Motor supply leads in a drone's wing cross an aluminium plate through a window. Vibration would saw their insulation on its edge and short a 44 V battery. Design the edge protection; each drone has two such windows, so 600 a year are needed.

Measured from the window's centre:
- The plate is 3 mm thick. The window is 44 mm long and 15 mm high, with 5 mm corner radii.
- Four leads, 3.2 mm in diameter, pass square through it, 7 and 14 mm to either side and 4 mm above the centre. They must keep these places.
- Only the outer face of the plate can be reached at assembly.
- The leads carry up to 43 A for short times and get warm. The protection bears only their weight and their shaking.

Both edges of the window must be covered by something that goes in from one side. I make a flanged sleeve, printed in PA12: it insulates, has no sharp edge of metal, and 600 small pieces a year need no mould.

The sleeve is 43.6 x 14.6 mm outside, 0.2 mm clear of the window all round. It stands 0.3 mm out of the far face, so the leads can't reach that edge either. Its wall is 1 mm, which leaves an opening of 41.6 x 12.6 mm. The outermost leads reach 15.6 mm sideways and 5.6 mm up, inside the 20.8 and 6.3 mm available.

A flange 1.5 mm thick overlaps the plate by 2 mm all round. It stops the sleeve from passing through and gives the adhesive a face to hold. All corners are rounded to follow the window.

CAD program (build123d, mm):

```python
"""Keel liner."""

from build123d import *

PLATE = 3
KEEL_WINDOW = ((-164, 257.5), (44, 15))
WINDOW_R = 5
SUBTRACT = Mode.SUBTRACT


def pad(plane, at, size, r, low, high, mode=Mode.ADD):
    """A rounded rectangle on that plane, raised from low to high, on the piece being built."""
    add(rounded_prism(plane, at, size, r, low, high), mode=mode)


def rounded_prism(plane, at, size, r, low, high):
    outline = Face.make_rect(*size)
    outline = outline.fillet_2d(r, outline.vertices()) if r else outline
    return Solid.extrude(plane.location * Pos(*at, low) * outline, plane.z_dir * (high - low))


size = KEEL_WINDOW[1]
thick = PLATE
flange = 1.5

w, h = size
with BuildPart() as ring:
    pad(Plane.XY, (0, 0), (w + 4, h + 4), WINDOW_R + 2, 0.1, 0.1 + flange)
    pad(Plane.XY, (0, 0), (w - 0.4, h - 0.4), WINDOW_R - 0.2, -thick - 0.3, 0.1)
    pad(Plane.XY, (0, 0), (w - 2.4, h - 2.4), WINDOW_R - 1.2, -thick - 1, flange + 1, SUBTRACT)

result = ring.part
```
